This is the lower half of a see-through box for 96 pipette tips. Heights are from the bench; x runs right and y back from the box's centre.

- Lid: its rim, 123 x 86 mm with 6 mm corners and a 1.2 mm wall, rests at height 32.
- Lid's hinge eyes: 12 mm wide at x ±30, bore 2.5 mm, axis at y 46.8, height 32. The outer 1.2 mm of each bore is open downward; the middle has a floor. The lid presses on from above and turns 180°.
- Lid's hook: at x 3.8, its barb comes within 0.5 mm of the front face, 1.1 mm below the rim. The lid's ledge, at x -4.9 to -2.7, stands 1.1 mm out and 1 mm high.
- Tip table: its skirt, 118.4 x 81.4 mm outside and 1.2 mm thick, stands at height 1.8 and brings 320 N. Barbs 16 mm long reach x ±60.75 at height 11.3 and must catch.
- Wiped with ethanol.
- 500,000 a year.

The 320 N arrives along the skirt, so the base stands on a rim right under it, 118.7 x 81.7 mm outside, 1.2 mm wide and 0.6 mm high. The floor between is never bent, and a slightly bowed one still clears the bench.

Clear tinted PP shows the tips, bears ethanol and is tough enough for snaps. It is injection moulded with 1.2 mm walls and 1° of draft.

A window 16.4 x 2.8 mm in each end wall takes the table's barb; these two need slides. The parting runs through the hinge pins, so they need none. Each 2.3 mm pin sits on a cheek 1.5 mm thick that springs aside, and its bevelled end snaps 0.6 mm over the floor in the eye.

In front, a ledge 1.1 mm out gives the lid's hook 0.6 mm of catch, and a hook of the base's own takes the lid's ledge. The two pull the wall opposite ways, so it twists instead of bowing.

The part in build123d (millimetres):

```python
"""Base. Built upside down, standing on its seam as the lid does."""

from math import radians, tan
from build123d import *

WALL = 1.2
BOX = BOX_L, BOX_W, BOX_R = 123, 86, 6
HALF_H, EDGE_R, DRAFT = 32, 1.6, 1
PLAY = 0.2  # between mouldings
STAND_H = 0.6  # the standing rim keeps a bowed floor off the bench
CLASP_T, TAB_L, TAB_OUT, TAB_R, TAB_PLAY = 1, 7.5, 2.2, 1, 0.15
LEDGE_L, LEDGE_OUT = 9.5, 1.1
HOOK_X, HOOK_W, HOOK_OUT, HOOK_H, HOOK_ROOT_H, HOOK_EDGE_R = 3.8, 2.2, 2.6, 2.5, 2.8, 0.7
HOOK_PLAY, HOOK_CATCH, BARB_LAND, BARB_W, WINDOW_W = 0.15, 0.6, 0.3, 1.2, 1
HINGE_X, HINGE_OUT, LUG_R, CHEEK_W, CHEEK_H = 30, 3.8, 2.4, 1.5, 5
PIN_D, PIN_CATCH, EYE_W, SADDLE_W = 2.3, 0.6, 12, 1.2
SNAP_L = 16
SNAP_Z = 12
SNAP_H = 2.6
SLOPE = tan(radians(DRAFT))
FRONT, HINGE_Y = -BOX_W / 2, BOX_W / 2 + HINGE_OUT
HOOK_Y, BARB_Z = FRONT - LEDGE_OUT - HOOK_PLAY, -CLASP_T - PLAY / 2
BASE_H = HALF_H - STAND_H
SNAP_X = BOX_L / 2 - WALL - (HALF_H - SNAP_Z) * SLOPE


def grown(outline, by):
    """Length, width and corner radius of an outline that is larger all round."""
    length, width, radius = outline
    return length + 2 * by, width + 2 * by, radius + by


def box_form(height, inset=0):
    """One half of the box as a solid, standing on the seam; with an inset, the room in it."""
    with BuildPart() as form:
        with BuildSketch():
            RectangleRounded(*grown(BOX, -inset))
        extrude(amount=height - inset, taper=DRAFT)
        fillet(form.edges().group_by(Axis.Z)[-1], EDGE_R - inset)
    return form.part


def hook_window():
    """The opening through which the mould forms the barb's holding face."""
    with BuildPart() as window:
        with Locations((HOOK_X, HOOK_Y, BARB_Z)):
            Box(BARB_W, WINDOW_W, 2 * HOOK_H, align=(Align.CENTER, Align.MIN, Align.MIN))
    return window.part


def box_half(height, tab_t, tab_out, tab_tilt=0):
    """What base and lid share. Barb and ledge bear on each other at 45°, and the front walls twist to let them pass."""
    ledge_end, barb = HOOK_W / 2 - HOOK_X, HOOK_PLAY + HOOK_CATCH
    with BuildPart() as half:
        with BuildSketch(Plane.XZ.offset(-FRONT - WALL)):  # hook
            with Locations((HOOK_X, (HOOK_ROOT_H - HOOK_H) / 2)):
                SlotOverall(HOOK_ROOT_H + HOOK_H, HOOK_W, rotation=90)
        extrude(amount=WALL + HOOK_OUT)
        fillet(half.edges().group_by(Axis.Y)[0], HOOK_EDGE_R)
        with Locations((HOOK_X, HOOK_Y, 0)):
            Box(TAB_L, BOX_W, HALF_H, align=(Align.CENTER, Align.MIN, Align.MAX), mode=Mode.SUBTRACT)
        with BuildSketch(Pos(TAB_PLAY, FRONT) * Rot(X=-tab_tilt)):  # thumb tab
            with Locations((0, -tab_out)):
                RectangleRounded(TAB_L, tab_out + TAB_R, TAB_R, align=Align.MIN)
        split(extrude(amount=tab_t, mode=Mode.PRIVATE), Plane.XY, mode=Mode.ADD)
        with BuildPart() as ledge:
            with BuildSketch():
                Polygon((ledge_end - LEDGE_L, FRONT + WALL), (ledge_end - LEDGE_L, FRONT), (ledge_end - HOOK_W, FRONT - LEDGE_OUT),
                        (ledge_end, FRONT - LEDGE_OUT), (ledge_end, FRONT + WALL), align=None)
            extrude(amount=CLASP_T)
            chamfer(ledge.edges().group_by(Axis.Z)[-1].sort_by(Axis.Y)[:2], HOOK_CATCH)
        add(box_form(height))
        add([box_form(height, WALL), hook_window()], mode=Mode.SUBTRACT)
        with BuildSketch(Plane.YZ.offset(HOOK_X)):  # barb: lead-in, land and holding face
            Polygon((HOOK_Y, PLAY - HOOK_H), (HOOK_Y + barb, BARB_Z - BARB_LAND), (HOOK_Y + barb, BARB_Z),
                    (HOOK_Y, BARB_Z + barb), align=None)
        extrude(amount=BARB_W / 2, both=True)
    return half.part


def lug_outline(root):
    """Side view of a hinge lug, from its root on the back wall round the axis."""
    wall_y = (BOX_W - WALL) / 2
    with BuildSketch() as lug:
        Polygon((wall_y, 0), (HINGE_Y, 0), (HINGE_Y, LUG_R), (wall_y, root), align=None)
        with Locations((HINGE_Y, 0)):
            Circle(LUG_R)
    return lug.sketch


def snap_window():
    """The opening in the base's end wall that the deck's barb fills."""
    with BuildPart() as window:
        with BuildSketch(Plane.YZ.offset(SNAP_X - PLAY)):
            with Locations((0, HALF_H - SNAP_Z)):
                Rectangle(SNAP_L + 2 * PLAY, SNAP_H + PLAY, align=(Align.CENTER, Align.MIN))
        extrude(amount=2 * WALL)
    return window.part


cheek_x, pin_end = HINGE_X + EYE_W / 2 + PLAY, HINGE_X + EYE_W / 2 - SADDLE_W - PIN_CATCH
with BuildPart() as base:
    with BuildSketch(Plane.YZ.offset(pin_end)):  # hinge pin
        with Locations((HINGE_Y, 0)):
            Circle(PIN_D / 2)
    extrude(amount=cheek_x - pin_end)
    with BuildSketch(Plane.XZ.offset(-HINGE_Y)):  # its lead-in faces the lid
        Polygon((pin_end, 0), (pin_end, -PIN_D), (pin_end + 2 * (PIN_CATCH + PLAY), -PIN_D), align=None)
    extrude(amount=PIN_D, both=True, mode=Mode.SUBTRACT)
    with BuildSketch(Plane.YZ.offset(cheek_x)):
        add(lug_outline(CHEEK_H))
    extrude(amount=CHEEK_W)
    mirror(about=Plane.YZ.offset(HINGE_X))
    mirror(about=Plane.YZ)
    add(box_half(BASE_H, CLASP_T, TAB_OUT))
    with BuildSketch(Plane.XY.offset(BASE_H)):  # standing rim, right under the deck's skirt
        RectangleRounded(*grown(BOX, -BASE_H * SLOPE - EDGE_R))
        RectangleRounded(*grown(BOX, -BASE_H * SLOPE - EDGE_R - WALL), mode=Mode.SUBTRACT)
    extrude(amount=STAND_H)
    with PolarLocations(0, 2):
        add(snap_window(), mode=Mode.SUBTRACT)

result = base.part
```
